Each lifting strip of a pallet shuttle slides up and down on two posts, which hang from it and keep it from tipping outward. Four posts a shuttle, 800 a year.

Measure down from the underside of the strip's plate. A steel head under the plate is 35 mm deep and bored 30 mm; the post is fixed there. With the strip down, two dry bushes of 30 mm bore, fixed in the frame, lie at 38 to 63 and 88 to 128 mm, and the floor is at 161. The strip then rises 45 mm.

An outboard load puts 180 N m of tipping moment on each post, at every height. It runs without grease, among dust, and must not jam if the bushes are slightly out of line.

Bending is greatest from the head down to the upper bush. On a running diameter of 29.85 mm it is 180,000 / 2,611 = 69 MPa, easy for C45. The 0.15 mm of play in the bushes allows for small errors of line.

The post keeps its whole section into the head. There it grows to 30.04 mm, a press fit of 0.04, with no shoulder or thread to weaken it just where the moment enters.

It is 155 mm long and ends 5 mm above the floor when the strip is down. When the strip is up, about 20 mm of the post's full diameter still runs in the lower bush. A slim 3 mm taper at the foot leads it into the bushes.

It is turned from bar, induction hardened where it runs, and ground, because dust between a soft post and a dry bush would score it.

CAD program (CadQuery, mm):

```python
"""Guide post, drawn with the strip down. z points up: the underside of the strip's plate is at z = 206 (BEAM_TOP), the floor at z = 45."""

import cadquery as cq

STRIP_Z = 215
TIGHT = 0.04
TREAD_T = 3
GUIDE_BUSH = (30, 34, 25)
POST_HEAD = (46, 35)
BEAM_PLATE_T = 6
BEAM_TOP = STRIP_Z - TREAD_T - BEAM_PLATE_T
POST_D, POST_PLAY, POST_Z = GUIDE_BUSH[0], 0.15, (50, BEAM_TOP - 1)


def post_outline():
    """It keeps its whole section into the head, where it is pressed."""
    r, seat, (low, top), head = (POST_D - POST_PLAY) / 2, (POST_D + TIGHT) / 2, POST_Z, BEAM_TOP - POST_HEAD[1]
    return [(r - 1, low), (r, low + 3), (r, head - 2), (seat, head), (seat, top - 2), (seat - 0.6, top)]


post = (
    cq.Workplane("XZ")
    .polyline([(0, POST_Z[0]), *post_outline(), (0, POST_Z[1])])
    .close()
    .revolve(360, (0, 0), (0, 1))
)

result = post
```
